- Keeps a battery pack from rattling in a robot that balances, brakes and sometimes drops onto its parking legs.
- The pack weighs 0.70 kg. Its underside is flat, 86 × 64 mm, with edges rounded to 4 mm.
- It stands over a flat aluminium deck, centred on the datum. A metal cradle screwed to the deck holds it down from above, and leaves a gap of 4 mm under the pack when tight.
- At the sides the cradle leaves the pack 0.7 mm of play each way.
- The part must stay on the deck when the pack is changed, and must not cut into the pack's sleeve.
- Indoors, warmed by the pack. One per robot, 1,000 a year.

The pack needs a soft push upward against its cradle, so the part is a foam block thicker than its gap. It is 6 mm free and 4 mm fitted. That 2 mm of squeeze takes up differences in pack and cradle, and its grip on the underside steadies the pack within its side play.

At 60 × 40 mm it lies wholly under the flat of the pack, 13 mm in from the ends and 12 from the sides, so it can bulge without reaching the cradle. The pack's weight alone presses on it with 6.9 N / 2,390 mm² = 2.9 kPa. A foam that gives no more than this at 4 mm would not push the pack up at all, so thickness is not enough: order a grade that gives about 10 kPa when squeezed by a third, and that takes little set when warm. It pushes with 10 kPa × 2,390 mm² = 24 N, which leaves 17 N against the cradle.

The foam is bought with adhesive on one face, which holds it to the deck when the pack comes out. A steel-rule die cuts it in one stroke, with corners rounded to 4 mm.

The part in CadQuery (millimetres):

```python
"""Battery pad."""

import cadquery as cq

BATTERY_PAD_T = 4

foam = (
    cq.Workplane("XY")
    .rect(60, 40)
    .extrude(1.5 * BATTERY_PAD_T)
    .edges("|Z")
    .fillet(4)
)

result = foam
```
